We need the link between a thruster and its bracket on a submersible; two a year.

Datum: the flat seat on the thruster's round body, 28 mm from the propeller axis. The seat is 76 mm long, parallel to that axis, and only 10.6 mm wide. It has two blind M5 threads, 27 mm each side of its middle.

The bracket's face is parallel to the seat, 86 mm away. From it rises a fork, centred on the seat's middle: two cheeks 15 mm high and 34 mm wide, with a gap of 9.1 mm across the propeller axis. M4 screws pass through the cheeks 8 mm from the face, 8.5 mm each side of centre.

Peak thrust is 65 N along the propeller axis, either way. Keep the link slim across the flow. It lives in pool water.

Thrust bends the link in one plane only, so a flat plate on edge to the load suits it. I cut a T from 10 mm 6061-T6 by laser.

The head is 74 mm long and 10 mm deep, and lies within the narrow seat. Its M5 holes are 27 mm out, so the screw heads clear the 34 mm stem. The inner corners have 3 mm radii.

Plate thickness varies too much for a 9.1 mm fork, so the last 16 mm is milled to 9 mm, equally from both faces. That is 1 mm longer than the cheeks, which therefore never reach the step.

At the fork screws the lever is 28 + 78 = 106 mm, so the moment is 6.9 N m. Through the two 4.5 mm holes the tongue's section modulus is about 1,380 mm³: 5 MPa. The screws, 17 mm apart, see about 405 N each from the moment. The arm is anodised.

CAD program (FreeCAD, mm):

```python
"""Side arm."""

import FreeCAD as App
import Part
from FreeCAD import Vector

CLEAR = {3: 3.4, 4: 4.5, 5: 5.5, 12: 12.2}  # clearance holes by screw size; the arm uses those for M4 and M5, ISO 273 medium
FRAME_W = 196
SIDE_THRUSTER_Y = 218
ARM_BOLT = 27
FLAT_X = 28
MOUNT_T = 6
FORK_H = 15
FORK_SCREW = 8
TONGUE_T, TONGUE_L = 9, FORK_H + 1  # milled, so that the fork clamps it whatever the plate's thickness
ARM_T, ARM_W, ARM_BAR, ARM_BAR_L = 10, 34, 10, 74
SIDE_ARM_L = SIDE_THRUSTER_Y - FLAT_X - FRAME_W / 2 - MOUNT_T


def through(at, along, d, length):
    return Part.makeCylinder(d / 2, length + 2, at - along, along)


FORK_BOLT_Y = ARM_W / 4


def arm_holes(length):
    holes = [through(Vector(length - FORK_SCREW, y, ARM_T / 2), Vector(0, 0, -1), CLEAR[4], ARM_T) for y in (-FORK_BOLT_Y, FORK_BOLT_Y)]
    return holes + [through(Vector(0, y, 0), Vector(1, 0, 0), CLEAR[5], ARM_BAR) for y in (-ARM_BOLT, ARM_BOLT)]


length = SIDE_ARM_L

bar = Part.makeBox(ARM_BAR, ARM_BAR_L, ARM_T, Vector(0, -ARM_BAR_L / 2, -ARM_T / 2))
arm = Part.makeBox(length, ARM_W, ARM_T, Vector(0, -ARM_W / 2, -ARM_T / 2))
tee = bar.fuse(arm).removeSplitter()
corners = [
    e for e in tee.Edges
    if abs(e.CenterOfMass.x - ARM_BAR) < 0.001
    and abs(abs(e.CenterOfMass.y) - ARM_W / 2) < 0.001
    and abs(e.CenterOfMass.z) < 0.001
]
tee = tee.makeFillet(3, corners)

for z in (-TONGUE_T / 2 - ARM_T, TONGUE_T / 2):
    tee = tee.cut(Part.makeBox(TONGUE_L, ARM_W, ARM_T, Vector(length - TONGUE_L, -ARM_W / 2, z)))
for hole in arm_holes(length):
    tee = tee.cut(hole)

result = tee
Part.show(result)
```
